On the gear case of a driven wheel, the motor's shaft end stands out through a hole in the case lid. It needs a cover that keeps grease in and floor dust out. Datum: the shaft's axis and the lid's outer face.

- The lid is aluminium, 3.04 mm thick, with a 32.3 mm hole.
- A gear hub of 26 mm diameter turns in the hole and reaches 6.5 mm out. A 20 mm washer and a screw head follow, to 10.7 mm.
- The tyre's edge passes 23 mm from the axis, from 2 mm above the lid outward.
- Speed about 86 rpm. There is no load on the cover beyond handling.
- It stays on the lid when the lid comes off.
- 400 a year.

Nothing loads this cover, so it only has to clear what turns inside and the tyre outside. I turn it from 6061 bar as a small cup, which avoids a press tool for 400 pieces a year, and anodise it.

The inside is 28 mm in diameter, 1 mm clear of the gear hub all round. It is 12 mm deep above the lid, 1.3 mm beyond the screw head. Walls and end are 2 mm thick, so the body is 32 mm outside and 14 mm high.

A 3 mm spigot of the same diameter centres it in the lid's hole without reaching the gear. Round it is a 40 mm flange, 1.5 mm thick. That gives a face for the adhesive that holds and seals the cap, and it stays 3 mm inside the line of the tyre and below it.

CAD program (OpenSCAD, mm):

```openscad
// Shaft cap.

$fn = 96;

CAP_D = 32;

CAP_BORE = 28;
CAP_INSIDE = 12;
CAP_SPIGOT = 3;

// (radius, z)
SHAFT_CAP = [
    [0, -CAP_SPIGOT],
    [CAP_D / 2 - 0.5, -CAP_SPIGOT],
    [CAP_D / 2, -CAP_SPIGOT + 0.5],
    [CAP_D / 2, 0],
    [CAP_D / 2 + 4, 0],
    [CAP_D / 2 + 4, 1.5 - 0.3],
    [CAP_D / 2 + 4 - 0.3, 1.5],
    [CAP_D / 2, 1.5],
    [CAP_D / 2, CAP_INSIDE + 2 - 1],
    [CAP_D / 2 - 1, CAP_INSIDE + 2],
    [0, CAP_INSIDE + 2]
];

eps = 0.01;

// closes the lid over the end of the reducer's shaft
module cap() {
    difference() {
        rotate_extrude() polygon(SHAFT_CAP);
        translate([0, 0, -CAP_SPIGOT - eps])
            cylinder(d = CAP_BORE, h = CAP_INSIDE + CAP_SPIGOT + eps);
    }
}

cap();
```
